Eight RJ45 ports (IEC 60603-7, latch up, 15.9 pitch) form one insulating V-0 row on a circuit board, 150,000 rows a year. From the middle of the screen's front face, z up from the board, each plug needs a mouth 11.9 x 6.8 from z 7.5, latch slots 6.3 and 4.06 wide to z 15.9 and 17.35, and a catch at y 2.4 that holds 50 N; eight 0.5 mm spring contacts at 1.02 pitch push their tips up at y 9.1, z 9.4, from a 10.4 x 6.4 x 1.2 carrier that starts at y 5.4 on the board. Round the row folds a 0.2 mm screen, 128.4 x 18.4 x 17.3 inside, with 2.2 mm fingers beside each plug at z 11, back to y 4.6, and four 1 mm legs that run back under the row's front, below z 5.35, and turn down through the board at x ±15.9 and ±47.7, y 3.5; panel sheet lies ahead of y 1 below z 4.85, and the 1.6 mm board has 2.6 mm holes at x ±15.9 and ±47.7, y 13.

Glass-filled PBT, V0 grade, is stiff, insulates and stands soldering heat. The mould opens along the plug. The catches form between a front core and a rear core, so the only slide is underneath, for the contact wells and carrier seats.

Each catch is 1.12 x 1.45 mm, and 50 N on a pair is 15 MPa. Behind the plug's stop, a comb of 0.65 mm grooves guides the contact tips, and its roof at z 9.4 holds them down, preloaded. Grooves 12.8 mm across and 6.3 mm deep give the screen's fingers room to spring.

The 4 mm partitions are cored by about 1.1 mm to avoid thick sections. Below z 5.6 the front steps back to y 1.3, behind the panel's sheet. Four pegs pass through the board and are heat-staked to 4.4 mm heads; 50 N shears them with only 2.4 MPa.

The model, in CadQuery:

```python
"""Jack housing. Eight RJ45 ports, latch up. Its pegs are heat-staked under the board."""

from math import radians, tan
import cadquery as cq

PORT_PITCH = 15.9
BOARD_T = 1.6
PEG_HOLE = 2.6
JACK_W = 128.4
JACK_H = 18.4
JACK_D = 17.5
MOUTH_W, MOUTH_H, MOUTH_Z = 11.9, 6.8, 7.5
LATCH_W, LATCH_Z, KEYWAY_W, KEYWAY_Z = 6.3, 15.9, 4.06, 17.35
CATCH_Y, STOP_Y, NOSE_Y, NOSE_Z, PIN_PITCH = 2.4, 8.5, 10.8, 10.8, 1.02
DRAFT, WALL, PARTING_Y, PLAY, SHELL_PLAY, EDGE = 0.6, 1.5, 13, 0.1, 0.15, 0.3
LIP_Y, LIP_Z, WELL_Y, WELL_W = 1.3, 5.6, 2.1, 8.6
COMB_W, COMB_D, COMB_Z = 0.65, 1.5, 8.5  # grooves that guide the contacts' tips and hold them down
GROOVE_W, GROOVE_H, GROOVE_Y = 12.8, 2.8, 6.5  # room for the shell's fingers
CORING_W, CORING_TOP_W, CORING_Z, CHANNEL_W = 1.1, 7, 15.5, 3.2
PEG_D, PEG_L, PEG_HEAD_D, PEG_HEAD_H = 2.4, 5.6, 4.4, 1.1
CARRIER_Y = 5.4
CARRIER_L = 6.4
CARRIER_W = 10.4
CARRIER_H = 1.2
SHELL_T = 0.2
FINGER_Z = 11
TIP_Z = 9.4
PORT_XS = [(i - 3.5) * PORT_PITCH for i in range(8)]
PIN_XS = [(3.5 - i) * PIN_PITCH for i in range(8)]  # pins 1 to 8
PARTITION_XS = [(i - 3) * PORT_PITCH for i in range(7)]
CHANNEL_XS = [(i - 4) * PORT_PITCH for i in range(9)]
PEG_XS = PARTITION_XS[::2]


def drafted(workplane, width, height, depth):
    """A block of the given size at the workplane, narrowing by the draft along its normal."""
    less = 2 * depth * tan(radians(DRAFT))
    return (
        workplane.rect(width, height)
        .workplane(offset=depth)
        .rect(width - less, height - less)
        .loft(ruled=True)
    )


def pocket(width, bottom, top, floor, mouth):
    """A drafted core along y, of the given size at its floor."""
    depth = abs(mouth - floor)
    more = 2 * depth * tan(radians(DRAFT))
    plane = cq.Plane((0, mouth, (bottom + top) / 2), (1, 0, 0), (0, floor - mouth, 0))
    return drafted(cq.Workplane(plane), width + more, top - bottom + more, depth)


def pit(width, front, back, height):
    """A drafted core from below, of the given size at its roof."""
    more = 2 * height * tan(radians(DRAFT))
    base = cq.Workplane("XY", origin=(0, (front + back) / 2, 0))
    return drafted(base, width + more, back - front + more, height)


def front_core():
    """What is hollow in one port, from the front."""
    comb = (
        cq.Workplane("XY", origin=(0, STOP_Y, COMB_Z))
        .pushPoints([(x, 0) for x in PIN_XS])
        .box(COMB_W, COMB_D, TIP_Z - COMB_Z, centered=(True, False, False))
    )
    return (
        pocket(MOUTH_W, MOUTH_Z, MOUTH_Z + MOUTH_H, STOP_Y, 0)
        .union(pocket(LATCH_W, NOSE_Z, MOUTH_Z + MOUTH_H, NOSE_Y, 0))
        .union(pocket(LATCH_W, MOUTH_Z + WALL, LATCH_Z, CATCH_Y, 0))
        .union(pocket(KEYWAY_W, MOUTH_Z + WALL, KEYWAY_Z, CATCH_Y, 0))
        .union(pocket(GROOVE_W, FINGER_Z - GROOVE_H / 2, FINGER_Z + GROOVE_H / 2, GROOVE_Y, 0))
        .union(comb)
    )


def partition_core():
    """The coring between two ports, behind the shell's face."""
    return pocket(CORING_W, LIP_Z + CORING_W, CORING_Z + WALL / 2, NOSE_Y, 0).union(
        pocket(CORING_TOP_W, CORING_Z, KEYWAY_Z - SHELL_T, NOSE_Y, 0)
    )


def rear_core():
    """What is hollow in one port, from behind: the latch's room behind its catches, and the coring."""
    return pocket(LATCH_W, MOUTH_Z + MOUTH_H - SHELL_T, KEYWAY_Z, CATCH_Y, JACK_D).union(
        pocket(PORT_PITCH - 2 * WALL, WALL, KEYWAY_Z, NOSE_Y + WALL, JACK_D)
    )


def under_core():
    """What is hollow in one port, from below: the contacts' well and the carrier's seat, which the board closes."""
    return pit(WELL_W, WELL_Y, NOSE_Y, COMB_Z).union(
        pit(CARRIER_W + PLAY, CARRIER_Y, CARRIER_Y + CARRIER_L, CARRIER_H)
    )


def spread(core, xs):
    """Copies of a core at the given places along x."""
    shape = core.val()
    return cq.Workplane("XY").pushPoints([(x, 0) for x in xs]).eachpoint(lambda loc: shape.moved(loc))


staked = True

parting = (0, PARTING_Y, JACK_H / 2)
front = drafted(
    cq.Workplane("XZ", origin=parting), JACK_W - 2 * SHELL_PLAY, JACK_H, PARTING_Y - SHELL_T
)
rear = drafted(
    cq.Workplane("ZX", origin=parting), JACK_H, JACK_W - 2 * SHELL_PLAY, JACK_D - PARTING_Y
)
housing = (
    front.union(rear)
    .edges()
    .filter(lambda e: e.Center().z > JACK_H - EDGE and abs(e.Center().y - PARTING_Y) > EDGE)
    .chamfer(EDGE)
)
housing = (
    housing.cut(pocket(2 * JACK_W, -WALL, LIP_Z, LIP_Y, 0))  # the nose that enters the window
    .cut(spread(front_core(), PORT_XS))
    .cut(spread(rear_core(), PORT_XS))
    .cut(spread(under_core(), PORT_XS))
    .cut(spread(partition_core(), PARTITION_XS))
    # channels, in which the legs of the shell's chin lie
    .cut(spread(pocket(CHANNEL_W, -WALL, LIP_Z - PLAY, NOSE_Y, 0), CHANNEL_XS))
)

pegs = (
    cq.Workplane("XY", origin=(0, PARTING_Y, -BOARD_T))
    .pushPoints([(x, 0) for x in PEG_XS])
    .circle((PEG_HOLE if staked else PEG_D) / 2)
    .extrude(BOARD_T + WALL / 2)
)
heads = (
    cq.Workplane("XY", origin=(0, PARTING_Y, -BOARD_T))
    .pushPoints([(x, 0) for x in PEG_XS])
    .circle((PEG_HEAD_D if staked else PEG_D) / 2)
    .extrude(-(PEG_HEAD_H if staked else PEG_L - BOARD_T))
)
housing = housing.union(pegs).union(heads).edges("<Z").chamfer(EDGE)

result = housing
```
